Busbars in a pack 200 x 60 mm pass through a current transformer, and this part lines their passage, insulating them from a coil whose eye is 214.6 x 82.6 mm; the test voltage is 3 kV. It also has to tie together the two case faces. Measured from the mid-plane, each face has a collar from 21.5 to 23.5 mm with an opening of 208.7 x 68.7, and outside it a recess 212.8 x 72.8 that runs out to the surface at 25, beyond which nothing may project. The bars need at least 2 mm free on each side, and 6,000 units are built a year.

A joint in the tunnel would give the test voltage a short way to the coil, so this is one seamless moulding in PA6 V0. The bore is 205 x 65 mm at its narrow end and opens to 205.9 x 65.9 at the other. Drafted one way, it comes off a single core without a parting line. The wall is 2.3 mm at mid-length.

Outside, the body ends in shoulders 21.5 mm from the middle, helped by eight ribs about 2 mm high on the long sides. These stop against the collars from within. A neck of 208.4 x 68.4 passes through each opening.

The ends are moulded straight and about 0.8 mm over length, then hot swaged outward by 0.8 mm into the recesses. That clamps each collar between shoulder and rim without screws, and leaves the ends flush. The mouths are rounded 0.5 mm where the bars slide in.

The model, in build123d:

```python
"""Window sleeve. A hollow rivet through both faces. As moulded, its ends are straight, and longer by what their rims take."""

from math import radians, tan
from build123d import *

DRAFT = 0.5
PLAY = 0.2
CASE_D = 50
WALL = 2
ROOM_D = CASE_D / 2 - WALL
RIB_T = 1.2
RIB_PITCH = 60
WINDOW_W, WINDOW_H, WINDOW_R, MOUTH_R = 205, 65, 0.6, 0.5
SLEEVE_WALL = 2.5
GROOVE_DEEP = 1.5
SLEEVE_W, SLEEVE_H, SLEEVE_R = WINDOW_W + 2 * SLEEVE_WALL, WINDOW_H + 2 * SLEEVE_WALL, 2
COLLAR_Y = ROOM_D - GROOVE_DEEP
STOP_H, SWAGE = 2, 0.8  # the sleeve's stop ribs, and how far its ends are swaged over the shells
SEAT_W, SEAT_H = SLEEVE_W - 2 * SWAGE, SLEEVE_H - 2 * SWAGE
SEAM = Plane.XZ
swaged = True

slope = tan(radians(DRAFT))
end = CASE_D / 2 + (0 if swaged else GROOVE_DEEP * SWAGE / (SLEEVE_WALL - SWAGE - slope * CASE_D / 2))
with BuildPart() as sleeve:
    with BuildSketch(SEAM):
        RectangleRounded(SLEEVE_W, SLEEVE_H, SLEEVE_R)
        with GridLocations(RIB_PITCH, SLEEVE_H, 4, 2):
            Rectangle(RIB_T + PLAY, 2 * STOP_H)
    extrude(amount=COLLAR_Y, both=True, taper=DRAFT)
    with BuildSketch(SEAM):
        RectangleRounded(SEAT_W, SEAT_H, SLEEVE_R - SWAGE)
    extrude(amount=end, both=True)
    if swaged:
        with BuildSketch(SEAM.offset(end), SEAM.offset(GROOVE_DEEP - end)):
            RectangleRounded(SLEEVE_W, SLEEVE_H, SLEEVE_R)
        extrude(amount=-GROOVE_DEEP)
    grow = 2 * end * slope
    with BuildSketch(SEAM.offset(end)):
        RectangleRounded(WINDOW_W + 2 * grow, WINDOW_H + 2 * grow, WINDOW_R + grow)
    extrude(amount=-2 * end, taper=DRAFT, mode=Mode.SUBTRACT)
    ends = sleeve.faces().sort_by(Axis.Y)
    fillet(ends[0].edges() + ends[-1].edges(), MOUTH_R)

result = sleeve.part
```
